A robot hangs from a rope that runs into a spring reel on its top, beside the suction hose. This part carries the reel. The datum is the hose flange's top face on the hose axis; x points to the reel, z up.

- Fixing: three M6 screws on a 40 mm radius at −70°, 50° and 170°. The hose connection is 56 mm across.
- Keep clear of an earth terminal at 42 mm radius, −130°.
- Reel: 30 mm thick, 102 mm across, its face at x = 50, axis at y = −14, z = 112.6. It has a 27.7 mm boss and four M4 screws on a 54 mm radius, the first 20° from +y toward +z, the rest in steps of 90°.
- The rope leaves at x = 65, y = 36, z = 167, and pulls with up to 500 N, from straight up to level. It runs round a bell mouth, so a level pull acts at z = 178.
- A clip for a 14 mm cable needs an M5 hole at x = 0, y = −65, z = 163.
- 300 a year, dusty and dry.

One bent plate can reach all three neighbours, so this is 8 mm S355MC, cut by laser and folded, then coated. The foot is a ring with a 57 mm hole round the hose connection, trimmed at the earth terminal. A 70 mm wide leg rises from it and widens into a round cheek for the reel, with a 28 mm bore for its boss. A 20 mm ear folds back beside the hose and holds the cable clip.

With 500 N straight up, the foot sees 500 × 38 mm over the 36 mm left between its holes, 50 MPa.

A level pull across the plate is worse, and sets its thickness. In 4 mm plate, 500 × 168 mm on a 70 x 4 mm section would give 450 MPa, above the steel's 355. Pulled toward the hose, a 4 mm foot would start to bend at about 200 N, two fifths of the brief's pull. At 8 mm the leg sees 500 × 162 mm on 70 x 8 mm, 110 MPa, and the foot 500 × 174 mm over the same 36 mm, 230 MPa, which holds. That's why I use steel here.

The leg and cheek take their thickness toward the hose, and the ear away from the clip, so reel and clip sit where the brief has them. The bends have 8 mm inside radius. The hole for the hose connection comes within 5.5 mm of the leg's bend, so the foot's holes are cut after folding. The bracket weighs 1.2 kg, 0.6 kg more than in 4 mm plate.

Of its neighbours it asks M6 x 30 screws in the foot, M4 x 50 through the reel and M5 x 20 at the clip, which are 5, 5 and 6 mm longer than a 4 mm plate would take. The earth terminal's wire must also pass 4 mm higher over the foot.

The model, in CadQuery:

```python
"""Reel bracket. The reel's inner cheek, with a foot that lies on the hose flange round the hose connection (the spigot), screwed to three pillars under it, and an ear for the cable's clip."""

import cadquery as cq

SPIGOT_D = 56
SPIGOT_FLANGE_D = 98
SPIGOT_FLANGE_T = 6
GASKET_ROOM = 1.4
SPIGOT_FACE, BOND_R = GASKET_ROOM + SPIGOT_FLANGE_T, 42      # the flange's top over the lid; the screw for the hose's earth wire
LID_TOP = 200
PILLAR_R = 40
REEL_ANGLE = 130
REEL_X = 42                                      # the plate's face toward the hose; the reel lies on the other, at 50
REEL_Y = -14
REEL_Z = 320
CHEEK_T, CHEEK_R, CHEEK_PILOT_D, TIE_R, TIE_ANGLE, BRACKET_LEG, BRACKET_BEND = 8, 57, 28, 54, 20, 70, 8      # a level pull of 500 N would bend a 4 mm foot
EAR_AT = (-43, 50)
EAR_W = 20
EAR_L = 44
CLIP_AT = 34

t, r, root = CHEEK_T, BRACKET_BEND, REEL_X - BRACKET_BEND
reel_z = REEL_Z - LID_TOP - SPIGOT_FACE
face = cq.Plane(origin=(REEL_X, REEL_Y, reel_z), xDir=(0, 1, 0), normal=(1, 0, 0))

beyond = cq.Workplane("XY").box(SPIGOT_FLANGE_D, SPIGOT_FLANGE_D, t, centered=(False, True, False))
foot = (
    cq.Workplane("XY")
    .circle(SPIGOT_FLANGE_D / 2)
    .extrude(t)
    .cut(beyond.translate((root, 0, 0)))
)

# the foot's middle, its bend and the upright leg
leg = (
    cq.Workplane("XZ")
    .moveTo(0, 0)
    .lineTo(root, 0)
    .tangentArcPoint((t + r, t + r))
    .lineTo(REEL_X + t, reel_z - 20)
    .lineTo(REEL_X, reel_z - 20)
    .lineTo(REEL_X, t + r)
    .tangentArcPoint((-r, -r))
    .lineTo(0, t)
    .close()
    .extrude(BRACKET_LEG / 2, both=True)
)
lug_room = beyond.translate((BOND_R - 6, 0, 0)).rotate((0, 0, 0), (0, 0, 1), -REEL_ANGLE)      # room for the earth lug

(x, y), half = EAR_AT, EAR_W / 2
cheek = (
    cq.Workplane(face)
    .circle(CHEEK_R)
    .extrude(t)
    .polarArray(TIE_R, TIE_ANGLE, 360, 4)
    .circle(7)
    .extrude(t)
)
web = (
    cq.Workplane(face)
    .polyline([(x, y - half), (0, y - half), (0, CHEEK_R - 1), (x + EAR_W, y + half), (x, y + half)])
    .close()
    .extrude(t)
)

# the ear, bent back from the web's edge
ear_y, ear_z = REEL_Y + x, reel_z + y
ear = (
    cq.Workplane("XY", origin=(0, 0, ear_z - half))
    .moveTo(REEL_X + t, ear_y + EAR_W)
    .lineTo(REEL_X + t, ear_y)
    .tangentArcPoint((-t - r, -t - r))
    .lineTo(root - EAR_L, ear_y - r - t)
    .lineTo(root - EAR_L, ear_y - r)
    .lineTo(root, ear_y - r)
    .tangentArcPoint((r, r))
    .lineTo(REEL_X, ear_y + EAR_W)
    .close()
    .extrude(EAR_W)
)

bracket = foot.union(leg).cut(lug_room).union(cheek).union(web).union(ear)
bracket = (
    bracket
    .copyWorkplane(cq.Workplane("XZ", origin=(root - CLIP_AT, ear_y - r, ear_z)))
    .circle(5.5 / 2)
    .cutBlind(t)
    .copyWorkplane(cq.Workplane("XY"))
    .circle((SPIGOT_D + 1) / 2)
    .cutBlind(t)      # 5.5 from the bend, so the foot's holes are cut after folding
    .polarArray(PILLAR_R, 60 - REEL_ANGLE, 360, 3)
    .circle(6.6 / 2)
    .cutBlind(t)
    .copyWorkplane(cq.Workplane(face))
    .circle(CHEEK_PILOT_D / 2)
    .cutBlind(t)
    .polarArray(TIE_R, TIE_ANGLE, 360, 4)
    .circle(4.5 / 2)
    .cutBlind(t)
)

result = bracket
```
